A mower blade is held to its carrier on the crankshaft by one central bolt from below, and turned by two pins. A washer goes between bolt head and blade.

- Bolt: 3/8-24 UNF, 50.8 mm long, head 14.3 mm across flats. It passes the washer, 3.4 mm of blade and 20 mm of carrier, and needs at least 15 mm of thread in the crankshaft.
- Drive pins: 6 mm diameter, 26 mm either side of the bolt's axis, pressed into the carrier from below. They end 0.4 mm inside the blade's lower face, and must not drop out if they work loose.
- The blade turns at 3,000 rpm with up to 10.8 N·m, which the pins carry.
- Everything below the blade takes ground clearance.
- Wet grass, grit; 100 a year.

Besides spreading the bolt's load, the washer has to trap the pins. They reach out to 26 + 3 = 29 mm from the axis, so the washer is 64 mm across and covers them with 3 mm to spare. A loose pin can then drop only 0.4 mm and still drives the blade.

The bolt hole is 10 mm, half a millimetre over the bolt. The pins locate the blade in turning, so the washer needs no closer fit.

Thickness is a balance. The bolt would allow more than 12 mm before it ran short of thread, but each millimetre costs ground clearance. At 4.76 mm, 22.6 mm of thread remains in the crankshaft.

It is a plain ring, laser-cut from S235 plate. Tumbling takes off the burr, so the faces lie flat on blade and bolt head, and zinc plating protects it.

The part in OpenSCAD (millimetres):

```openscad
// Blade washer. Wide enough to keep the drive pins in.

$fn = 96;

flat = 4.76;
drive_pin = 6;
drive_pin_r = 26;
blade_bolt = 9.525;
outer = 2 * (drive_pin_r + drive_pin);
bore = blade_bolt + 0.5;
eps = 0.01;

difference() {
    cylinder(d = outer, h = flat);
    translate([0, 0, -eps])
        cylinder(d = bore, h = flat + 2 * eps);
}
```
